Without ballast an aircraft of 6.6 kg balances 83 mm behind its wing's leading edge, and it needs 70 mm or less. The ballast goes against the rear face of the nose frame, 348 mm ahead of that edge. Positions count from the boom's axis, seen from the front. At that frame's front face the pod is about 96 mm wide and 86 mm high outside, from 59 mm below the axis to 27 mm above it, with a 1.5 mm wall. Another frame stands 13 mm behind the first. An air-pressure sensor, 18 mm square with corners rounded by 1 mm, and 10 mm deep, sits 9 mm to one side and 28 mm down, and leads pass above it. The 4 mm plywood nose frame has clearance holes for M4 at 32 mm to each side, 8 mm down. The screws enter from the front and also hold a payload bracket. Two are needed a year.

The shift asks for at least 6.6 × 13 / 418 = 0.21 kg. Only 13 mm of depth is free, and aluminium of this outline would weigh about 0.13 kg even if it filled that depth. Steel plate of 10 mm gives about 0.28 kg and leaves 3 mm to the next frame. The balance point then moves to about 66 mm.

The plate follows the pod's section at the frame's front face, 1.5 mm clear of the wall there, to put as much steel as possible this far forward. The pod widens aft, so the plate itself stands at least 2 mm clear. A slot 40 mm wide, open at the top and ending 39 mm below the axis, clears the sensor by at least 1 mm and lets the leads through. What remains is a U.

Two M4 threads go straight into the plate, so the screws need no nuts behind it, where a hand cannot reach. Laser cutting gives the outline, and zinc plating keeps off rust.

CAD program (build123d, mm):

```python
"""Nose weight. Lies flat: the pod's x and z, from the boom's axis, are x and y here, and the face at z = 10 meets the nose frame. It balances the airframe from behind the nose frame, round the pitot's sensor and the leads; its two screws also take a payload's bracket."""

import functools
import math
from bisect import bisect
from itertools import accumulate
from build123d import *

NOSE_Y = -405
NOSE_DOME = 40
POD_END = 428
PARTING = -18
POD_ROWS = [(NOSE_Y, 43, -56, 20, 2.4, 2.4), (-335, 52, -61, 33, 2.9, 2.8), (-290, 58, -64, 45, 3.7, 3.3), (-230, 61, -66, 52, 5, 4), (-150, 61, -66, 52, 5, 4), (250, 61, -66, 52, 5, 4),
            (320, 61, -66, 52, 5, 4), (355, 60, -61, 47, 4.2, 3.6), (385, 55, -51, 40, 3.3, 3), (410, 44, -41, 33, 2.8, 2.4), (POD_END, 31, -32, 27, 2.7, 2.1)]  # station, half width, bottom, top, fullness above and below
POD_WALL = 1.5
POD_DRAFT = 2
NOSE_FRAME_Y = -352
WEIGHT_T, WEIGHT_ROOM, WEIGHT_SLOT, WEIGHT_SCREW = 10, 1.5, (40, -39), (32, -8)  # the nose weight, its room in the pod, its slot's width and floor, and its screws in (x, z)
ADD = Mode.ADD
CUT = Mode.SUBTRACT
SIDES = {"left": 1, "right": -1}


def tan(degrees):
    return math.tan(math.radians(degrees))


def outline(points, r=0.0):
    """A polygon whose corners are rounded by r, or by a point's third number."""
    with BuildSketch() as sketch:
        flat = [p[:2] for p in points]
        Polygon(*(flat if sum(a[0] * b[1] - a[1] * b[0] for a, b in zip(flat, flat[1:] + flat[:1])) > 0 else flat[::-1]), align=None)
        for p in points:
            if radius := p[2] if len(p) > 2 else r:
                fillet(sketch.vertices().sort_by_distance((*p[:2], 0))[0], radius)
    return sketch.sketch


def corners(x0, x1, y0, y1):
    return [(x0, y0), (x1, y0), (x1, y1), (x0, y1)]


def prism(shape, z0, z1, on=Plane.XY, r=0.0):
    """A sketch or a list of corners, extruded from z0 to z1 along a plane's normal."""
    return extrude(on.offset(z0) * (outline(shape, r) if isinstance(shape, list) else shape), amount=z1 - z0, dir=on.z_dir, mode=Mode.PRIVATE)


def pad(shape, z0, z1, on=Plane.XY, r=0.0, mode=ADD):
    add(prism(shape, z0, z1, on, r), mode=mode)


def pocket(shape, z0, z1, on=Plane.XY, r=0.0):
    pad(shape, z0, z1, on, r, CUT)


def boss(d, z0, z1, at=(0, 0), on=Plane.XY, mode=ADD):
    add(on.location * Solid.make_cylinder(d / 2, z1 - z0, Plane((*at, z0))), mode=mode)


def bore(d, z0, z1, at=(0, 0), on=Plane.XY):
    boss(d, z0, z1, at, on, CUT)


FACING = Plane.XZ  # sketches in (x, z), normal toward the nose


def pod_section(y, half, low, top, above, below, side=0):
    """The outline across the pod at a station; both halves lean in from the parting by the draft. side 1 or -1 gives that half only."""
    edges = []
    for high, power in ((top - PARTING, above), (low - PARTING, below)):
        lean = min(tan(POD_DRAFT) * abs(high), 0.6 * half)
        turns = [k * math.pi / 400 for k in range(401)]
        rise = [abs(math.sin(t)) ** (2 / power) if 0 < k < 400 else 0 for k, t in enumerate(turns)]
        fine = [Vector((half - lean * r) * math.copysign(abs(math.cos(t)) ** (2 / power), math.cos(t)), y, PARTING + high * r) for t, r in zip(turns, rise)]
        run = [0, *accumulate((b - a).length for a, b in zip(fine, fine[1:]))]
        spots = [(bisect(run, s := run[-1] * k / 12) - 1, s) for k in range(1, 12)]
        points = [fine[0], *(fine[i] + (fine[i + 1] - fine[i]) * ((s - run[i]) / (run[i + 1] - run[i])) for i, s in spots), fine[-1]]
        ways = [Vector(-lean, 0, way * high).normalized() * (run[-1] / 12) for way in (1, -1)]
        edges.append(Edge.make_spline(points, ways, parameters=list(range(13)), scale=False))
    return Wire([edges[side < 0], Edge.make_line((-half, y, PARTING), (half, y, PARTING))] if side else edges)


def even(rows, count):
    """Rows at even steps and closer at both ends, on curves that pass through the given ones and never overshoot them."""
    steps = [math.hypot(b[0] - a[0], max(abs(v - u) for u, v in zip(a[1:4], b[1:4]))) for a, b in zip(rows, rows[1:])]
    rates = [[(v - u) / h for u, v in zip(a, b)] for a, b, h in zip(rows, rows[1:], steps)]
    slopes = [rates[0], *([2 * p * q / (p + q) if p * q > 0 else 0 for p, q in zip(a, b)] for a, b in zip(rates, rates[1:])), rates[-1]]
    out = []
    for i in (0, 0.2, 0.5, *range(1, count - 1), count - 1.5, count - 1.2, count - 1):
        s, k = i * sum(steps) / (count - 1), 0
        while k < len(steps) - 1 and s > steps[k]:
            s, k = s - steps[k], k + 1
        t, h = s / steps[k], steps[k]
        out.append([(1 + 2 * t) * (1 - t) ** 2 * a + t * (1 - t) ** 2 * h * p + t * t * (3 - 2 * t) * b + t * t * (t - 1) * h * q for a, b, p, q in zip(rows[k], rows[k + 1], slopes[k], slopes[k + 1])])
    return out


def inset_fullness(a, b, power, da, db):
    """The fullness of a section that is inset by da and db, so that its wall is as thick at the corners."""
    reach = lambda a, b: 2 * a * b / math.hypot(a, b)
    return -1 / math.log2((reach(a, b) * 2 ** (-1 / power) - (da + db) / 2) / reach(a - da, b - db))


@functools.cache
def pod_rows(wall):
    """Sections from nose to tail, a wall's thickness inside the skin."""
    y, half, low, top, above, below = POD_ROWS[0]
    dome = [(y + NOSE_DOME * (1 - (1 - f ** 2.1) ** 0.62), half * f, PARTING + (low - PARTING) * f, PARTING + (top - PARTING) * f, 2 + (above - 2) * f, 2 + (below - 2) * f) for f in (0.1, 0.25, 0.4, 0.55, 0.7, 0.82, 0.92)]
    rows = even(dome + POD_ROWS[1:], 84)
    if not wall:
        return rows
    inner = []
    for before, row, after in zip(rows[:1] + rows, rows, rows[1:] + rows[-1:]):
        step, grow = after[0] - before[0], [b - a for a, b in zip(before[1:4], after[1:4])]
        lean = math.atan2(grow[0], step) if row[0] < 0 else 0  # round the nose, the inner section moves aft
        inset = [wall * (math.hypot(1, g / step) - math.sin(lean) * abs(g) / step) for g in grow]
        powers = [inset_fullness(row[1], abs(z - PARTING), power, inset[0], by) for z, power, by in ((row[3], row[4], inset[2]), (row[2], row[5], inset[1]))]
        inner.append([row[0] + wall * math.sin(lean), row[1] - inset[0], row[2] + inset[1], row[3] - inset[2], *powers])
    return inner


def pod_outline(y, wall, side=0):
    """The pod's section at a station, as a sketch in (x, z)."""
    rows = pod_rows(wall)
    k = min(bisect([r[0] for r in rows], y), len(rows) - 1)
    t = (y - rows[k - 1][0]) / (rows[k][0] - rows[k - 1][0])
    row = [a + (b - a) * t for a, b in zip(rows[k - 1], rows[k])]
    return FACING.to_local_coords(Face(pod_section(0, *row[1:], side)))


WEIGHT_SCREWS = [(s * WEIGHT_SCREW[0], WEIGHT_SCREW[1]) for s in SIDES.values()]

with BuildPart() as part:
    pad(pod_outline(NOSE_FRAME_Y, POD_WALL + WEIGHT_ROOM), 0, WEIGHT_T)
    pocket(corners(-WEIGHT_SLOT[0] / 2, WEIGHT_SLOT[0] / 2, WEIGHT_SLOT[1], 70), 0, WEIGHT_T, r=5)
    for at in WEIGHT_SCREWS:
        bore(4, 0, WEIGHT_T, at)  # M4

result = part.part
```
